A probe positioner has an upright column and a horizontal arm, both of which need a guide with a feed screw inside. One design should serve for both.

Datum: the screw's axis; "behind" is away from the carriage.

- Travel is 80 mm. The carriage is 37 mm long, and its nut flange adds 3 mm.
- The carriage takes a 60° dovetail, 21 mm wide at its tip, from 3 mm behind the axis to 2 mm in front.
- M6 screw, with nuts of 4.7 mm radius that run inside the guide.
- Knob end: two M3 screws at ±6.8, 5.3 behind; two 2 mm dowels at ±11, 6 behind. At the other end, screws and dowels change places.
- A scale strip 5 mm wide on each side, on M1.6 screws 98 mm apart, 5.5 behind.
- Threads for M3 accessories and an earth lead at the back, which may reach 12 mm behind.
- Load: 0.5 kg, 93 mm beyond the carriage, with under 5 µm of sag.
- Saline splashes. 300 a year.

The length follows from the travel: 80 + 37 + 3 = 120 mm.

The body is milled from C360 brass bar, with all guiding faces cut in one set-up so that they are parallel, and nickel plated. Behind the dovetail lies a plate 30 mm wide and 7 mm thick. On the arm the 30 mm stands upright, which gives over 14 000 mm⁴. The sag is 4.9 × 93³ / (3 × 97 000 × 14 000) = 0.001 mm.

A round groove of 5 mm radius houses the screw and clears the nuts by 0.3 mm. The dovetail's sharp edges are cut back 0.2 mm, and its tip is chamfered at both ends so that it enters the carriage without catching.

The back has a recess 17 mm wide and 1.5 mm deep, with five M3 threads 24.5 mm apart. They break into the groove through a 3.5 mm wall. The back edges have a 0.4 mm bevel.

CAD program (build123d, mm):

```python
"""Slide body. Column and arm alike."""

from math import radians, tan
from typing import NamedTuple
from build123d import *

LEAD_IN = 0.3
EDGE = 0.5
BEVEL = 0.4  # the back edges
PITCH = {1.6: 0.35, 2: 0.4, 2.5: 0.45, 3: 0.5, 4: 0.7, 5: 0.5, 6: 1, 8: 1}  # ISO metric coarse, but M5 and M8 are fine
REAM_STOCK, REAM_ROOM = 0.2, 0.5
DOWEL_D, DOWEL_L, DOWEL_PROUD = 2, 6, 2  # ISO 2338, shut in at both ends
END_SCREW = 3
END_DEPTH = 6.5
STRIP_SCREW = 1.6
STRIP_THREAD = 3
LOCK_D = 5
DOVE_ANGLE = 60
DOVE_W = 21
DOVE_TIP = 2
SHOULDER = -3
DOVE_LAND = 0.2
GROOVE_R = 5
BODY_W, BODY_L, BODY_BACK, RECESS_W, RECESS_DEPTH = 30, 120, -10, 17, 1.5
BACK_HOLES, BACK_PITCH = 5, 24.5
INNER_PAIR, OUTER_PAIR = (6.8, -5.3), (11, -6)  # screws and dowels in the ends of a body
STRIP_W = 5
SCALE_SCREWS = 98
SCALE_Y = SHOULDER - STRIP_W / 2
BACK = (0, 1, 0)
DOWN = (0, 0, -1)
UP = (0, 0, 1)
HANGING = (Align.CENTER, Align.CENTER, Align.MAX)
CUT = Mode.SUBTRACT


class Holes(NamedTuple):
    """Like holes that run from their mouths along one direction. kind: drilled, reamed or tapped; seat: diameter and depth of a counterbore; thread: how deep the mouth is tapped M5, not used here."""

    kind: str
    d: float
    depth: float
    mouths: list
    along: tuple
    through: bool = False
    seat: tuple = ()
    sink: float = 0
    thread: float = 0

    @property
    def core(self):
        """Diameter of the drill."""
        return round(self.d - PITCH[self.d], 2) if self.kind == "tapped" else round(self.d - REAM_STOCK, 1) if self.kind == "reamed" else self.d

    @property
    def drilled(self):
        """How deep the drill goes at its full diameter."""
        return self.depth + (0 if self.through or self.kind == "drilled" else REAM_ROOM if self.kind == "reamed" else 1.5 * PITCH[self.d])

    @property
    def mouth_d(self):
        return self.sink or (round(self.d + 2 * LEAD_IN, 1) if self.kind == "reamed" else 0)

    def places(self, sunk=0):
        """A place at each mouth, or so far below it, with z pointing out of the hole."""
        return [facing(Vector(at) + Vector(self.along).normalized() * sunk, -Vector(self.along)) for at in self.mouths]


def facing(at, way):
    return Plane(origin=at, z_dir=way).location


def pair(at, z):
    return [(-at[0], at[1], z), (at[0], at[1], z)]


def dowel_holes(mouths, along, tight):
    """An m6 dowel is pressed into the H7 hole of one piece and slips into the other."""
    return Holes("reamed", DOWEL_D, DOWEL_L - DOWEL_PROUD, mouths, along) if tight else Holes("reamed", DOWEL_D + 0.03, DOWEL_PROUD + 0.2, mouths, along)


def drill(table):
    """Cuts a piece's holes into the part that is being built."""
    for holes in table.values():
        with Locations(*holes.places()):
            Cylinder(holes.d / 2, holes.depth, align=HANGING, mode=CUT)
            if holes.drilled > holes.depth:
                Cylinder(holes.core / 2, holes.drilled, align=HANGING, mode=CUT)
            if holes.seat:
                Cylinder(holes.seat[0] / 2, holes.seat[1], align=HANGING, mode=CUT)
            if holes.thread:
                Cylinder(LOCK_D / 2, holes.thread, align=HANGING, mode=CUT)
            if holes.mouth_d:
                Cone(holes.core / 2, holes.mouth_d / 2, (holes.mouth_d - holes.core) / 2, align=HANGING, mode=CUT)


def field(x0, x1, y0, y1, radius=0):
    with BuildSketch() as sketch:
        with Locations(((x0 + x1) / 2, (y0 + y1) / 2)):
            Rectangle(abs(x1 - x0), abs(y1 - y0))
        if radius:
            fillet(sketch.vertices(), radius)
    return sketch.sketch


def flank(width, y):
    """Half the width of a dovetail at height y."""
    return width / 2 - (DOVE_TIP - y) / tan(radians(DOVE_ANGLE))


def slide_section(plate_w, back, dove_w):
    """A plate with a dovetail, and the round groove that the screw lies in."""
    with BuildSketch() as section:
        root, tip = flank(dove_w, SHOULDER), dove_w / 2
        Polygon((-root, SHOULDER), (root, SHOULDER), (tip, DOVE_TIP), (-tip, DOVE_TIP), align=None)
        Rectangle(dove_w - 2 * DOVE_LAND, -2 * SHOULDER, mode=Mode.INTERSECT)
        add(field(-plate_w / 2, plate_w / 2, back, SHOULDER))
        Circle(GROOVE_R, mode=CUT)
        add(field(-GROOVE_R, GROOVE_R, 0, DOVE_TIP), mode=CUT)
    return section.sketch


def nose_edges(dove_w, z, way):
    """Chamfers the tip of a dovetail at its end z, which faces that way; as the solid that it cuts away."""
    with BuildPart() as nose:
        with BuildSketch(Plane.YZ):
            Polygon((DOVE_TIP - EDGE, z), (DOVE_TIP, z), (DOVE_TIP, z - way * EDGE), align=None)
        extrude(amount=dove_w, both=True)
    return nose.part


RECESS_FLOOR = BODY_BACK + RECESS_DEPTH
BODY_HOLES = {
    "accessories": Holes("tapped", 3, -GROOVE_R - RECESS_FLOOR + 0.5, [(0, RECESS_FLOOR, -BODY_L / 2 + (k - BACK_HOLES // 2) * BACK_PITCH) for k in range(BACK_HOLES)], BACK, True, sink=3.4),
    "head screws": Holes("tapped", END_SCREW, END_DEPTH, pair(INNER_PAIR, 0), DOWN),
    "head dowels": dowel_holes(pair(OUTER_PAIR, 0), DOWN, True),
    "tail screws": Holes("tapped", END_SCREW, END_DEPTH, pair(OUTER_PAIR, -BODY_L), UP),
    "tail dowels": dowel_holes(pair(INNER_PAIR, -BODY_L), UP, True),
    **{f"scale {k + 1}": Holes("tapped", STRIP_SCREW, STRIP_THREAD, [(side * BODY_W / 2, SCALE_Y, (s * SCALE_SCREWS - BODY_L) / 2) for s in (-1, 1)], (-side, 0, 0)) for k, side in enumerate((-1, 1))},
}

with BuildPart() as body:
    with BuildSketch() as section:
        add(slide_section(BODY_W, BODY_BACK, DOVE_W))
        add(field(-RECESS_W / 2, RECESS_W / 2, BODY_BACK, RECESS_FLOOR), mode=CUT)
        chamfer(section.vertices().group_by(Axis.Y)[0], BEVEL)
    extrude(amount=-BODY_L)
    add([nose_edges(DOVE_W, 0, 1), nose_edges(DOVE_W, -BODY_L, -1)], mode=CUT)
    drill(BODY_HOLES)

result = body.part
```
